A fuse's trip pin comes out through this part, which also closes the contact at that end and carries the spring mechanism.

Heights are from the ledge in the contact, 42 to 43.2 mm in diameter, in a 43.2 mm bore. The contact ends at 4.5 mm; stay within that. Its rim is rolled down on your part as a cone at 50° to the axis, touching from 42 mm diameter at 2.7 mm to 39.4 mm at 3.8 mm.

The pin is 10 mm across, on the axis, and needs guiding. At rest its point is at 1.5 mm, and a 22 mm foil disc must be stuck on 1 mm above it. Underneath, a housing of 18 mm bore with a 23 mm flange is soldered on, its flange face at 1.5 mm. When the pin fires, a 14 mm rubber sleeve on it strikes the underside around the hole with about 1 kN. One per link, 20,000 a year.

I draw it from 1 mm brass, which takes the steps and solders well, and tin it for soldering.

The edge follows the contact. A 43 mm skirt stands on the ledge, and a shoulder at 50° meets the rolled rim, so the lid is clamped metal on metal. From the crown a shallow cone leads down 2 mm to a flat at 2.5 mm height. The cone stiffens the sheet and carries the sleeve's blow outward to the clamped edge. The flat takes the foil on top, 1 mm above the point, and the housing's flange below.

In the middle a well goes down another 2.5 mm. It dips into the housing's bore, gives the sleeve a level face to strike, and leaves room for the pin's point under the foil. Its floor is pierced to 10.5 mm, so the pin has 0.25 mm of play on each side.

The model, in FreeCAD:

```python
"""Striker lid. Lid that carries the striker and guides its pin. z = 0 lies 28.5 mm below the contact's ledge."""

import math
import FreeCAD as App
import Part
from FreeCAD import Vector

contact_d = 45
contact_l = 33
mouth_d, rim_angle = 40.6, 50  # the rim, rolled down on the lid's shoulder
rim_t = 0.9
ledge_z = 28.5
lid_r = 0.8
dish_d = 32
lid_t, lid_d = 1, contact_d - 2 * rim_t - 0.2
recess_d, recess_h = 24, 2  # a cone that bears the striker's blow
well_d, well_h, well_draft = 15, 2.5, 0.8  # guides the pin, whose point lies in it under the cover
crown_d, recess_z = mouth_d - 2 * rim_t / math.cos(math.radians(rim_angle)), contact_l - recess_h
well_z = recess_z - well_h
shoulder_z = contact_l - (lid_d - crown_d) / 2 / math.tan(math.radians(rim_angle))
pin_d = 10
pin_play = 0.5
lid_wall = [(dish_d / 2, contact_l, 2 * lid_t), (crown_d / 2, contact_l, lid_r + lid_t), (lid_d / 2, shoulder_z, lid_r + lid_t), (lid_d / 2, ledge_z)]
striker_lid_line = [(0, well_z), (well_d / 2, well_z, lid_r), (well_d / 2 + well_draft, recess_z, lid_r + lid_t), (recess_d / 2, recess_z, lid_r), *lid_wall]


def fillet_polyline(points, radii):
    """The edges of an open polyline with its inner corners rounded."""
    edges, start = [], points[0]
    for a, p, b, r in zip(points, points[1:], points[2:], radii):
        u, v = (a - p).normalize(), (b - p).normalize()
        half = u.getAngle(v) / 2
        reach = r / math.tan(half)
        middle = p + (u + v).normalize() * (r / math.sin(half) - r)
        edges.append(Part.LineSegment(start, p + u * reach).toShape())
        edges.append(Part.Arc(p + u * reach, middle, p + v * reach).toShape())
        start = p + v * reach
    edges.append(Part.LineSegment(start, points[-1]).toShape())
    return edges


def pressing(line, thickness):
    """A round shell of sheet whose metal lies to the right of the line."""
    normal = Vector(0, -1, 0)
    face, radii = [Vector(p[0], 0, p[1]) for p in line], [p[2] for p in line[1:-1]]
    right = [(b - a).normalize().cross(normal) for a, b in zip(face, face[1:])]
    other = [p + (m + n) * (thickness / (1 + m.dot(n))) for p, m, n in zip(face, right[:1] + right, right + right[-1:])]
    other_radii = [r + math.copysign(thickness, m.cross(n).dot(normal)) for r, m, n in zip(radii, right, right[1:])]
    edges = fillet_polyline(face, radii)
    edges.append(Part.LineSegment(face[-1], other[-1]).toShape())
    edges += fillet_polyline(other[::-1], other_radii[::-1])
    edges.append(Part.LineSegment(other[0], face[0]).toShape())
    profile = Part.Face(Part.Wire(edges))
    return profile.revolve(Vector(0, 0, 0), Vector(0, 0, 1), 360)


lid = pressing(striker_lid_line, lid_t)
lid = lid.cut(Part.makeCylinder((pin_d + pin_play) / 2, contact_l))

result = lid
Part.show(result)
```
